This fixed spindle wedges in a lathe's tailstock quill and carries a turning head on three bearings. Behind the gauge line it is a Morse 4 to ISO 296 without tang, 102.5 mm long, pushed out by a screw on its tail. Ahead of the line come a seal lip for a 40 mm shaft (20.5 to 27.5 mm), a ball bearing of 40 mm bore (28.5 to 43.5), a 41 × 48 wave washer that needs a shoulder at 46, a thrust bearing of 35 mm bore and 48.5 mm ball track (56 to 74), and a taper bearing's inner ring of 20 mm bore (75.25 to 89.25). A cap held by an M5 × 12 screw seats on the tip at 88.5 and presses a disc spring on this ring's front face. Both radial bearings' rings must slide. The head's bore is 63 mm round the thrust bearing. Loads are 3 kN radial, 110 mm ahead of the line, and 7.7 kN thrust. We make 3,000 a year; our quench leaves thick carburised sections soft.

Bending is worst at the gauge line: 3 kN × 110 mm = 330 N m, or 110 MPa on 31.267 mm. 42CrMo4 carries that easily, and induction hardening gives hard journals without carburising.

The piece is turned from bar and ground between centres, so each end has a centre hole; the one in the tip is also tapped M5. The sliding journals are 19.996 and 39.996 mm, ground to +0/−0.008. The rings' bores vary by as much, from nominal size down, so a large journal would jam by 0.004 mm in a small ring. Each journal is therefore measured and paired with a ring that leaves 0.002 to 0.006 mm of play. The thrust journal is 35.01 mm for a press fit, with a 2 mm chamfer to lead the washer on.

A collar 53 mm across and 10 mm long takes the thrust. It reaches past the ball track and clears the 63 mm bore by 5 mm a side. Its other face backs the wave washer. Three undercuts, 0.2 mm deep, let the wheel run out at the shoulders.

The rear journal runs on as the seal's land, then tapers to 36.8 mm so that the lip slides on unhurt. The last 6.5 mm of the tail is cut down to 25 mm, which keeps the ejector's bruises off the taper.

The part in OpenSCAD (millimetres):

```openscad
// Shank. Spindle, seal land and taper in one; z counts from the nose of the head that it carries.

$fn = 96;
eps = 0.01;

FRONT_BORE = 20;
FRONT_W = 15.25;
REAR_BORE = 40;
THRUST_BORE = 35;
THRUST_W = 18;
WAVE_FREE = 3.8;
WAVE_H = WAVE_FREE - 1.3;  // 140 N, which takes up the rear bearing's clearance
BOLT_D = 5;
BOLT_PITCH = 0.8;
UNDERCUT = [2, 0.2, 0.75];  // width, depth, ramp
UNDERCUT_R = 0.6;
EDGE = 0.5;  // chamfer on edges that a hand or a bearing meets
HEAD_L = 72;
THRUST_AT = 36;
REAR_AT = 66.5;
FRONT_AT = THRUST_AT - FRONT_W;  // the thrust bearing's housing washer backs the front outer ring
COLLAR_AT = THRUST_AT + THRUST_W;
WAVE_AT = REAR_AT - WAVE_H;
COVER_L = 19;
DRILL_POINT = 118;
GAUGE_D = 31.267;
TAPER = 1 / 19.254;
TAPER_IN = 102.5;
TAPER_OUT = 6.5;
SHANK_L = 121.5;
TAIL_D = 25;
TAIL_L = 6.5;
TAIL_CHAMFER = 1;
END_AT = HEAD_L + COVER_L + SHANK_L;
GAUGE_AT = END_AT - TAPER_IN;
TAIL_AT = END_AT - TAIL_L;
TAPER_AT = GAUGE_AT - TAPER_OUT;
NECK_D = GAUGE_D + TAPER_OUT * TAPER;
SMALL_D = GAUGE_D - (TAIL_AT - GAUGE_AT) * TAPER;
FRONT_JOURNAL_D = FRONT_BORE - 0.004;
REAR_JOURNAL_D = REAR_BORE - 0.004;
THRUST_JOURNAL_D = THRUST_BORE + 0.01;
COLLAR_D = 53;
TIP_AT = FRONT_AT + 0.75;  // clear of the disc spring
THRUST_JOURNAL_AT = THRUST_AT + 2;  // clear of the taper bearing's roller cage
THRUST_LEAD = 2;  // leads the thrust bearing on
LAND_END_AT = HEAD_L + COVER_L;
LEAD_D = 36.8;  // lead-in for the seal
LEAD_L = 4;
NECK_FILLET = 2;
NECK_AT = LAND_END_AT + LEAD_L;
// DIN 332 A, in the tail
CENTRE_D = 2.5;
CENTRE_DEPTH = 6;
CENTRE_MOUTH = 5.3;
CENTRE_ANGLE = 60;
// DIN 332 D M5, in the tip
TIP_MOUTH = 8.1;
TIP_BORE = 5.3;
TIP_BORE_DEPTH = 4;
TAP_DEPTH = 12.5;
CORE_DEPTH = 17;
CORE_D = BOLT_D - BOLT_PITCH;

function reversed(points) = [for (i = [len(points) - 1 : -1 : 0]) points[i]];

// Fillet from a journal of d out to its shoulder at z; way is the side of the shoulder that the journal is on.
function root_fillet(d, z, r, way) =
    let (steps = $fn / 4)
    [for (i = [0 : steps])
        let (a = 90 * i / steps)
        [d + 2 * r * (1 - cos(a)), z + way * r * (1 - sin(a))]];

// Corners of the relief on a journal of d ahead of its shoulder at z, or on one behind it.
function undercut(d, z, behind = false) =
    let (way = behind ? 1 : -1, root = d - 2 * UNDERCUT[1])
    concat(
        [[d, z + way * UNDERCUT[0]], [root, z + way * (UNDERCUT[0] - UNDERCUT[2])]],
        root_fillet(root, z, UNDERCUT_R, way)
    );

function point_length(d, angle = DRILL_POINT) = d / 2 / tan(angle / 2);

// A solid turned about Z, from [diameter, z] corners.
module turned(corners) {
    rotate_extrude()
        polygon([for (c = corners) [c[0] / 2, c[1]]]);
}

// A blind hole with its drill point, down from z = 0.
module drilled(d, depth) {
    turned([[0, eps], [d, eps], [d, -depth], [0, -depth - point_length(d)]]);
}

// A flat-bottomed hole with a conical mouth, down from z = 0.
module countersunk(d, mouth, depth, angle) {
    turned([
        [0, eps],
        [mouth + 2 * eps * tan(angle / 2), eps],
        [d, -(mouth - d) / 2 / tan(angle / 2)],
        [d, -depth],
        [0, -depth]
    ]);
}

module blank() {
    turned(concat(
        [[0, TIP_AT], [FRONT_JOURNAL_D - 2 * EDGE, TIP_AT], [FRONT_JOURNAL_D, TIP_AT + EDGE]],
        undercut(FRONT_JOURNAL_D, THRUST_JOURNAL_AT),
        [
            [THRUST_JOURNAL_D - 2 * THRUST_LEAD, THRUST_JOURNAL_AT],
            [THRUST_JOURNAL_D, THRUST_JOURNAL_AT + THRUST_LEAD]
        ],
        undercut(THRUST_JOURNAL_D, COLLAR_AT),
        [
            [COLLAR_D - 2 * EDGE, COLLAR_AT], [COLLAR_D, COLLAR_AT + EDGE],
            [COLLAR_D, WAVE_AT - EDGE], [COLLAR_D - 2 * EDGE, WAVE_AT]
        ],
        reversed(undercut(REAR_JOURNAL_D, WAVE_AT, behind = true)),
        [[REAR_JOURNAL_D, LAND_END_AT], [LEAD_D, NECK_AT]],
        reversed(root_fillet(NECK_D, NECK_AT, NECK_FILLET, 1)),
        [
            [NECK_D, TAPER_AT], [SMALL_D, TAIL_AT],
            [TAIL_D, TAIL_AT + EDGE], [TAIL_D, END_AT - TAIL_CHAMFER],
            [TAIL_D - 2 * TAIL_CHAMFER, END_AT], [0, END_AT]
        ]
    ));
}

difference() {
    blank();

    // tapped centre hole
    translate([0, 0, TIP_AT])
        rotate([180, 0, 0]) {
            drilled(CORE_D, CORE_DEPTH);
            drilled(TIP_BORE, TIP_BORE_DEPTH);
            countersunk(BOLT_D, TIP_MOUTH, TAP_DEPTH, CENTRE_ANGLE);
        }

    // plain centre hole
    translate([0, 0, END_AT]) {
        drilled(CENTRE_D, CENTRE_DEPTH);
        countersunk(CENTRE_D, CENTRE_MOUTH, CENTRE_DEPTH, CENTRE_ANGLE);
    }
}
```
